An outdoor high-voltage fuse hangs its live hardware from both ends of a porcelain insulator. This part carries the hardware at one end.

Datum: the centre of the porcelain's end face.
1. The porcelain is 71 mm across. It has a round cavity 32 mm wide and 56 mm deep, and a notch 31 mm wide and 17 mm deep that runs out to one side.
2. Poured cement fills cavity and notch. It needs at least 2 mm all round the metal.
3. An M8 bolt parallel to the axis, 53 mm out, clamps the hardware. The outer seat lies 6 mm below the end face.
4. Lips on the hardware stand 25.6 mm apart, and another crosses 65.6 mm from the axis.
5. Worst load: 150 N parallel to the axis, 203 mm out from it.
6. Rain and frost; 60,000 a year.

The load bends the part most where it leaves the porcelain, 35.5 mm from the axis: 150 x 167.5 = 25 N m. A flat bar of 25 x 8 mm in S355 has a section modulus of 267 mm³, so it sees 94 MPa there. The bolt hole is the weaker place: 150 x 150 = 22.5 N m on 171 mm³ is 132 MPa, well below yield. The 25 mm width also fits between the hardware's lips and keeps it from turning on its one bolt.

The bar is cropped, bent to an L with a 12 mm inside radius, chamfered at the bend, drilled and hot-dip galvanised. One leg runs out through the notch with 3 mm of cement beside and under it, and ends 65 mm from the axis. The other goes down the cavity. Its corners lie 13.1 mm from the axis, leaving 2.9 mm of cement, and 4 mm remains below its end.

Cement flows through a 9 mm hole in the buried leg and keys it against pulling out. At the bend's two inner edges, square corners would thin the cement to 0.9 mm, short of the 2 mm asked. A 3 mm chamfer all along the bend leaves 2.4 mm. A 90° countersink, centred on the bend, cuts it from each side. The cut runs out 25 mm from the axis, so the bar keeps its full section where it leaves the porcelain.

The part in CadQuery (millimetres):

```python
"""End insert.

The origin is on the porcelain's axis, 10 mm below its end face.
Z points out of the porcelain, X out along the notch.
"""

import cadquery as cq

BOLT_X = 53
BOLT_HOLE = 9
INSERT_W = 25
INSERT_T = 8
INSERT_END = 65
INSERT_LEG, INSERT_BEND, KEY_HOLE_AT = 42, 12, 32
BEND_CHAMFER = 3  # leaves room for cement at the bend's inner edges

half = INSERT_T / 2

# The side view of the strip, with sharp corners
body = (
    cq.Workplane("XZ")
    .polyline([
        (INSERT_END, half),
        (-half, half),
        (-half, -INSERT_LEG),
        (half, -INSERT_LEG),
        (half, -half),
        (INSERT_END, -half),
    ])
    .close()
    .extrude(INSERT_W / 2, both=True)
)

# The bend, inside and outside
body = (
    body.edges("|Y")
    .edges(cq.selectors.NearestToPointSelector((half, 0, -half)))
    .fillet(INSERT_BEND)
)
body = (
    body.edges("|Y")
    .edges(cq.selectors.NearestToPointSelector((-half, 0, half)))
    .fillet(INSERT_BEND + INSERT_T)
)

# The bolt hole and the key hole
body = body.faces(">Z").workplane(origin=(BOLT_X, 0, 0)).hole(BOLT_HOLE)
body = body.faces("<X").workplane(origin=(0, 0, -KEY_HOLE_AT)).hole(BOLT_HOLE)

# The chamfers, cut by a cone from each side about the bend's centre
centre = half + INSERT_BEND
reach, side = INSERT_BEND + BEND_CHAMFER, INSERT_W / 2
cones = (
    cq.Workplane("XY", origin=(centre, 0, -centre))
    .polyline([
        (0, -side),
        (reach, -side),
        (reach - side, 0),
        (reach, side),
        (0, side),
    ])
    .close()
    .revolve(360, (0, 0, 0), (0, 1, 0))
)
body = body.cut(cones)

result = body
```
